A hollow steel wedge on a rail cart's deck holds one corner of a 20 t coil, and this part closes its tall outer end. The wedge has two side cheeks 196 mm apart, a rib midway between them that ends 635 mm from the cart's centre line, and a flat top whose underside is 243 mm over the deck. The cheeks run on to 665 mm. Under the deck, a girder wall stands from 635 to 647 mm. As a coil lands, the wedge takes 74 kN downward and 36 kN outward. It is welded all round and painted, and 120 of these parts are used a year.

The place matters more than the shape. At 12 mm thick and set against the rib's end, the plate stands exactly over the girder wall, so what reaches the heel goes straight down into steel instead of bending the deck.

That leaves the cheeks standing 18 mm past it, a ledge for the outer fillet welds. Even if the whole outward 36 kN went through its foot, the 188 x 12 mm between its cut corners would see 16 MPa.

It is a plain laser-cut S355 rectangle, 196 x 243 mm, that fits between cheeks, deck and top. The four corners are cut off by 4 mm, because a fully closed wedge would trap hot gas during welding. The welds must stop about 5 mm short of each cut, as a bead run through the corner would close so small a vent.

CAD program (FreeCAD, mm):

```python
"""Wedge back, drawn lying flat about its middle.

X runs from cheek to cheek and Y is up, with the deck at Y = -121.5. Z = 0 is the outer face,
647 mm from the cart's centre line; Z = 12 lies against the rib.
"""

import FreeCAD as App
import Part
from FreeCAD import Vector

WEDGE_W, WEDGE_H, WEDGE_T = 220, 255, 12
length = WEDGE_W - 2 * WEDGE_T
width = WEDGE_H - WEDGE_T
thickness = WEDGE_T
corner = 4

x, y = length / 2, width / 2
outline = Part.makePolygon([
    Vector(-x + corner, -y, 0),
    Vector(x - corner, -y, 0),
    Vector(x, -y + corner, 0),
    Vector(x, y - corner, 0),
    Vector(x - corner, y, 0),
    Vector(-x + corner, y, 0),
    Vector(-x, y - corner, 0),
    Vector(-x, -y + corner, 0),
    Vector(-x + corner, -y, 0),
])
part = Part.Face(outline).extrude(Vector(0, 0, thickness))

result = part
Part.show(result)
```
